- Job: take the four screws of an actuator's clevis behind a 4 mm aluminium sheet, the sloping nose of a sealed robot hull. Nobody can hold a nut there once the hull is closed.
- Datum: the middle of the screw pattern, on the sheet's inner face; x across, y up the slope.
- Screws: M5x16 with a patch of thread lock, which also seals the thread, at (±30, ±8), from outside, through the clevis's foot (76 x 28 mm, 6 mm thick) and the sheet.
- Load: 2,000 N, push or pull, at a pin 30 mm off the sheet's outer face. It acts between 10° and 45° to the sheet.
- Room: the sheet is flat from y = -42 to 21. A cable gland's body begins at x = -48.
- Outdoors, -20 to 45 °C. 40 a year.

A plate welded inside the nose serves as a fixed nut for all four screws. I take aluminium 5052-H32, which welds readily to the sheet, and cut it by laser.

The worst pull comes at about 25° to the sheet: 2,000 × (0.03 × cos 25° + 0.014 × sin 25°) = 66 N m tips the foot about its lower edge, and each upper screw takes about 1.4 kN. After the 6 mm foot and the 4 mm sheet, an M5x16 screw has 6 mm left. The plate is therefore 6 mm thick, and nearly every turn of that length carries.

At 88 x 36 mm it reaches 6 mm past the foot at each end and 4 mm above and below, so the sheet isn't bent right at the foot's edge. It stays 4 mm clear of the gland and on the flat of the sheet. The corners have a 4 mm radius. The threads are tapped in a jig. The weld must run all round the plate, or water from the sheet's screw holes creeps between the two into the hull.

The part in CadQuery (millimetres):

```python
"""Clevis backing."""

import cadquery as cq

CLEVIS_BACKING = (88, 36, 6)
CLEVIS_HOLES = [(x, y) for x in (-30, 30) for y in (-8, 8)]


def make_clevis_backing():
    """Welded inside the nose, where the actuator pushes. The sheet's inner face lies at z = 6, and z points out of the hull."""
    return (
        cq.Workplane("XY")
        .box(*CLEVIS_BACKING, centered=(True, True, False))
        .edges("|Z")
        .fillet(4)
        .cut(cq.Workplane("XY").pushPoints(CLEVIS_HOLES).circle(5 / 2).extrude(CLEVIS_BACKING[2]))
    )


result = make_clevis_backing()
```
